- Ties two upright masts and the heads of two struts, and carries a filling valve. Datum: the plane of the mast axes, and the level of the strut heads.
- Masts: tubes 48 mm across, axes 336 mm apart. Clamp caps 50 mm high close on them from the front, each with four M6 screws, 30 mm either side of the axis, at 12 and 38 mm up.
- Strut heads: level plates tapped M8, 113 mm behind each mast axis. The left one runs on as a step, to 135 mm behind its screw. The struts lean 23.5°.
- Valve bracket: butts on a face 55 mm behind the datum plane, with two M5 threads 36 mm apart, 21 mm up. The valve's body is 44 mm across, its axis 23 mm behind the plane.
- A 100 kg person on a strut head pushes it forward with 1,000 × tan 23.5° = 435 N. In the middle of the step's free tread, 83 mm behind the screw, the same weight also tips the head back with 1,000 × 0.083 = 83 Nm.
- Wet, wiped down.
- 30 a year.

Seats, screw holes and bracket face must agree with each other, so the bar is milled in one piece from 6061 block, 50 mm high like the caps. A casting would need a pattern and still have all these faces milled. Aluminium keeps a part this high up light to fit.

Each mast lies in a half seat of 48 mm. An arm 40 mm wide runs straight back from it over the strut's head, so the 435 N passes directly into the tube and does not bend the bar. The step's 83 Nm does bend the left arm: even if the strut took none of it, that is about 7 N/mm² across the screw hole, which 6061 bears easily. The M8 screw is sunk 18 mm from above. The arms' ends slope with the struts.

Between the masts the bar is 20 mm thick. Its front face is 55 mm back, which leaves 10 mm behind the valve's body. Inside corners keep an 11 mm radius for a stout cutter.

The part in CadQuery (millimetres):

```python
"""Upper crossbar."""

from math import radians, tan
import cadquery as cq

HANDS = (-1, 1)  # left, right
PITCH = {3: 0.5, 4: 0.7, 5: 0.8, 6: 1, 8: 1.25, 10: 1.5, 12: 1.75, 16: 2, 20: 2.5}
CLEAR = {3: 3.4, 4: 4.5, 5: 5.5, 6: 6.6, 8: 9, 10: 11, 12: 13.5, 16: 17.5}
HEAD = {3: 5.5, 4: 7, 5: 8.5, 6: 10, 8: 13, 10: 16, 12: 18}
MAST_X = 38
MAST_Y = 168
MAST_D = 48
SOCKET_R = 38
CAP_SCREW_Y = 30
CAP_EDGE = 12
STRUT_LEAN = 23.5
STRUT_MOUTH = cq.Vector(-328, 0, 1583)
CROSSBAR_H = 50
HIGH_BAR_Z = 2173
HIGH_BAR = (-75, -55)
ARM_W = 40
STRUT_CAP_T = 8
VALVE_Z = 2189
VALVE_PLATE_SCREWS = (-18, 18)

slope = tan(radians(STRUT_LEAN))
strut = STRUT_MOUTH.x + slope * (HIGH_BAR_Z - STRUT_CAP_T - STRUT_MOUTH.z) - MAST_X
ARM_END = cq.Vector(strut - 30, 0, 6)  # the upper crossbar's arms slope with the struts from here

masts = [(0, h * MAST_Y) for h in HANDS]

# The bar with its sockets and arms
bar = (
    cq.Workplane("XY")
    .center(sum(HIGH_BAR) / 2, 0)
    .rect(HIGH_BAR[1] - HIGH_BAR[0], 2 * MAST_Y)
    .extrude(CROSSBAR_H)
)
arms = (
    cq.Workplane("XY")
    .pushPoints([(ARM_END.x / 2, y) for _, y in masts])
    .rect(-ARM_END.x, ARM_W)
    .extrude(CROSSBAR_H)
)
sockets = cq.Workplane("XY").pushPoints(masts).circle(SOCKET_R).extrude(CROSSBAR_H)
bar = bar.union(arms).union(sockets)

# Leaves the cutter's radius in every inside corner
bar = (
    bar.edges("|Z")
    .edges(cq.selectors.BoxSelector((HIGH_BAR[0] - 5, -250, 0), (-30, 250, CROSSBAR_H)))
    .fillet(11)
)

# The half seats at both ends of the crossbar
bar = bar.cut(cq.Workplane("XY").box(60, 500, CROSSBAR_H, centered=(False, True, False)))
bar = bar.cut(cq.Workplane("XY").pushPoints(masts).circle(MAST_D / 2).extrude(CROSSBAR_H))

# The sloping arm ends
low, high = -10, CROSSBAR_H + 10
x_low = ARM_END.x + (low - ARM_END.z) * slope
x_high = ARM_END.x + (high - ARM_END.z) * slope
bar = bar.cut(
    cq.Workplane("XZ")
    .polyline([(x_low, low), (x_high, high), (x_low, high)])
    .close()
    .extrude(250, both=True)
)

# Tapped holes for the cap screws
core = (6 - PITCH[6]) / 2
depth = 12
core_depth = depth + 3 * PITCH[6]
tap = (
    cq.Workplane("XY")
    .polyline([
        (0, 0),
        (0, 3),
        (-depth, 3),
        (-depth, core),
        (-core_depth, core),
        (-core_depth - core / tan(radians(59)), 0),
    ])
    .close()
    .revolve(360, (0, 0), (1, 0))
)
for _, mast_y in masts:
    for y in (-CAP_SCREW_Y, CAP_SCREW_Y):
        for z in (CAP_EDGE, CROSSBAR_H - CAP_EDGE):
            bar = bar.cut(tap.translate((0, mast_y + y, z)))

# Strut screws
bar = (
    bar.copyWorkplane(cq.Workplane("XY", origin=(0, 0, CROSSBAR_H)))
    .pushPoints([(strut, y) for _, y in masts])
    .cboreHole(CLEAR[8], HEAD[8] + 0.5, 18)
)

# Valve plate screws
bar = (
    bar.copyWorkplane(cq.Workplane("YZ", origin=(HIGH_BAR[1], 0, 0)))
    .pushPoints([(y, VALVE_Z + 5 - HIGH_BAR_Z) for y in VALVE_PLATE_SCREWS])
    .hole(CLEAR[5], HIGH_BAR[1] - HIGH_BAR[0])
)

result = bar
```
